- Job: extend the main lever of a finger exoskeleton forward and carry the pivot of the next link.
- It lies flat on the lever, a 5 mm plastic plate. Datum is the M3 screw that threads into that lever.
- A 3 mm dowel stands 3 mm out of the lever at (−11, −6.5).
- The next link's pivot is at (−22, −12.5), beyond the lever's edge. A 5 mm sleeve, tapped M3, hangs there below this part, and its screw comes from above.
- Allow 200 N at the pivot, in any direction in the plate's plane.
- The next finger leaves 10 mm above the lever's face, screw heads included.
- 120 needed each year.

The load sits 25.3 mm from the screw, so it tries to turn the part: 200 × 25.3 = 5.1 N m. Clamping friction alone should not carry that. The dowel, 12.8 mm from the screw, takes it with about 400 N. Between the lead-ins 2.4 mm of it bears, which puts about 55 MPa on the hole's wall. That is below polycarbonate's compressive yield of about 70, and clamping takes a share.

The dowel's hole is blind, 3.5 mm deep and reamed to 2.98 mm from the underside. The dowel stays hidden and cannot climb out upward. Screw and pivot have plain 3.2 mm holes, since their threads are in the neighbours.

The plate is 5 mm thick, which leaves half of the 10 mm for washers and heads. It is broad round the screw, with a 7 mm radius, and runs on as a narrower nose past the pivot. It is flat, so it is milled from sheet.

The part in FreeCAD (millimetres):

```python
"""Reach link. The origin lies off the part: the datum screw is at (-37, 33.5), and Z = 0 is the face that lies on the lever."""

import math
import FreeCAD as App
import Part
from FreeCAD import Vector

SHEET = 5
M3_FIT = 3.2
EDGE = 0.3
PIN_SNUG = 2.98
MIDDLE_PIN = (-59, 21)
ARCH_SCREW, ARCH_DOWEL, DOWEL_DEPTH = (-37, 33.5), (-48, 27), 3.5
HUB_R = 4.5


def hub(at, r):
    """A circle that the outline runs round; hollow if r is negative."""
    return Vector(*at, 0), r, 0


def corner(x, y, r=0):
    return Vector(x, y, 0), 0, r


def right(v):
    """v turned a quarter clockwise."""
    return Vector(v.y, -v.x, 0)


def turn(u, v):
    """The signed angle from u to v."""
    return math.atan2(u.x * v.y - u.y * v.x, u.dot(v))


def outline(items):
    """The face inside the tangents from each hub or corner to the next."""
    runs = []
    for (a, ra, _), (b, rb, _) in zip(items, items[1:] + items[:1]):
        d = b - a
        angle = math.atan2(d.y, d.x) + math.asin((ra - rb) / d.Length)
        way = Vector(math.cos(angle), math.sin(angle), 0)
        runs.append([a + right(way) * ra, b + right(way) * rb, way])
    for (_, _, r), before, after in zip(items, runs[-1:] + runs, runs):
        back = r * math.tan(abs(turn(before[2], after[2])) / 2)
        before[1], after[0] = before[1] - before[2] * back, after[0] + after[2] * back
    edges = []
    for (a, b, way), (c, _, _) in zip(runs, runs[1:] + runs[:1]):
        edges.append(Part.LineSegment(a, b).toShape())
        if (c - b).Length > 1e-6:
            bulge = math.tan(turn(way, c - b) / 2) / 2
            middle = (b + c) * 0.5 + right(c - b) * bulge
            edges.append(Part.Arc(b, middle, c).toShape())
    return Part.Face(Part.Wire(edges))


face = outline([hub((-66, 12.5), HUB_R), corner(-56, 15, 10), corner(-47, 22.5, 20), hub(ARCH_SCREW, 7), corner(-65, 29.5, 12)])
link = face.extrude(Vector(0, 0, SHEET))
for at in (MIDDLE_PIN, ARCH_SCREW):
    link = link.cut(Part.makeCylinder(M3_FIT / 2, SHEET + 2, Vector(*at, -1)))

dowel = Vector(*ARCH_DOWEL, 0)
link = link.cut(Part.makeCylinder(PIN_SNUG / 2, DOWEL_DEPTH, dowel))
link = link.cut(Part.makeCone(PIN_SNUG / 2 + EDGE, PIN_SNUG / 2, EDGE, dowel))

result = link
Part.show(result)
```
